A robot joint has a removable plastic lid on a slanted rim. This part closes the gap between them.

1. The rim is a flat face where a plane tilted 18° cuts a round wall, 151 mm outside and 143 mm inside.
2. The lid has a ledge parallel to the rim. Seen along the joint's axis, it runs from about 145 to 152 mm diameter.
3. Four lid screws pull down onto solid posts, which leave 2.0 mm between ledge and rim.
4. The screws are M3, tightened to only 0.4 Nm, so the part must press back gently.
5. It keeps out metal dust and splashed water, to IP54.
6. The lid comes off for service and goes back on.
7. 10,000 are needed a year.

The posts fix the gap at 2 mm, so the gasket only has to fill it without lifting the lid. Solid rubber would push back too hard for four M3 screws at 0.4 Nm. Closed-cell foam, 3 mm thick, is squeezed by a third and takes up unevenness in a moulded ledge.

The tilted rim is an ellipse, so a round ring would hang off it at the long ends. I stretch the outline by 1/cos 18°. It measures 158.6 x 150.8 mm outside and 151.8 x 144.4 mm inside. Seen along the axis, it stays 0.1 mm inside the rim's outer edge and 0.7 mm clear of its inner edge.

The shape is flat with square edges, so a steel-rule die cuts it from sheet in one stroke. It has no screw holes, because the screws stand inside the ring.

CAD program (build123d, mm):

```python
"""Large lid gasket."""

from math import cos, radians
from build123d import *

class Sizes:
    def __init__(self, **sizes):
        vars(self).update(sizes)


HEAVY = Sizes(name="Heavy", bearing="6807", journal=17.5, race=23.5, collar=19, seat=16, bore=11, pilot_bearing="6803", tube=8.5, flat=15.2, groove=15.15, circlip=1.5,
              pilot_race=13, glue=0.025, hub=4.2, key=8, ring=25, retainer=25, star=27, lug=35, catch=33, grommet=8, slots=(12, 16.5))  # groove and circlip: DIN 471
BEARING_WIDTH = 7
BOARD = 1.6
POST = 25
PLATE = 1.5
SOLENOID_AT = -3
SOLENOID_ANGLE = 225
SOCKET_ANGLES = {"J1": -27, "J2": 19, "J3": 39, "J4": -84, "J5": 90, "J6": 252}
GASKET = 3


class Module(Sizes):
    """One size of joint. Its z runs from the output to the lid, x along the branch, from where the two axes cross."""

    def __init__(j, **sizes):
        super().__init__(**sizes)
        j.mid = -j.out - j.band / 2  # middle of the connection at the output
        j.spline_at = -j.out + j.flange
        j.rollers_at = j.spline_at + j.spline_width
        j.cam_at = j.spline_at + 1.5
        j.hub_at = j.cam_at + j.head.hub  # the wave generator's hub is set back behind its circlip
        j.hub_end = j.hub_at + j.spline_width
        j.seal_at = -j.out + j.seal_depth
        j.hat_at = j.rollers_at + j.rollers_width + 0.5
        j.shoulder = j.hat_at + j.hat + j.plate
        j.stack_at = j.shoulder + 1 + j.winding
        j.stack_end = j.stack_at + j.stack
        j.back = j.stack_end + j.winding + 2  # underside of the rear wall
        j.front_bearing_at = j.shoulder - 0.5 - BEARING_WIDTH
        j.plate_at = j.board_at + BOARD + POST
        j.socket_angles = {**SOCKET_ANGLES, "J7": j.reader_angle + 5}
        j.lid_seats = [Rot(0, 0, a) * Pos(j.posts, 0, j.plate_at + PLATE + length) for a, length in zip(j.post_angles, j.lid_posts)]
        j.gear_thread = j.gear_screw[1] - (j.rollers_width + j.hat + j.plate) + 1.5
        j.boss_top = j.shoulder + j.gear_thread + 1.6 * j.gear_screw[0]
        j.sockets = j.posts - 0.5  # circle of the drive board's sockets
        j.board = j.radius - j.wall - 1.5
        j.board_grommet = j.board - 0.75 * j.head.grommet
        j.lead_hole = max(j.head.race + 2.5 + j.lead_way, j.stator - 9)
        j.solenoid_at = j.board_at + SOLENOID_AT
        j.solenoid_hole = j.solenoid_at - j.back + 0.5  # reamed through the rear wall
        j.solenoid = Rot(0, 0, SOLENOID_ANGLE) * Pos(j.head.catch, 0, j.solenoid_at)


LARGE = Module(name="Large", head=HEAVY, radius=75.5, out=81, side=81, band=14, rim=60, slant=18, top=93, top_slant=5, lid_taper=(2.4, 4.5), lid_edge=10,
               wall=4, flange=9, land=64, seal=7, seal_depth=1.5, spline=55, spline_width=14, flex=40.5, rollers=57, rollers_width=19, gear=71, hat=3.5, plate=5,
               gear_circle=66, gear_screw=(5, 35), output_circle=48, output_screw=(5, 30), floor=8, output_screws=16, register=53.5,
               stator=50, gap=30, stack=36, winding=6, board_at=36, brake_strip=0.9, lead_way=7, supply_bore=3.2, arch=16,
               posts=65, post_angles=(55, 150, 210, 305), lid_posts=(18, 10, 10, 18), reader_angle=175,
               bore=53, neck=58, lip=61, teeth=30, clamp=73.5, clamp_screw=66.5,
               gear_size=32, rated=280, peak=330, speed=120, motor=(3.5, 5), amps=14.5)
j = LARGE

with BuildPart() as gasket:
    with BuildSketch():
        for radius, mode in ((j.radius - 0.1, Mode.ADD), (j.radius - 3.3, Mode.SUBTRACT)):
            Ellipse(radius / cos(radians(j.slant)), radius, mode=mode)
    extrude(amount=GASKET)

result = gasket.part
```
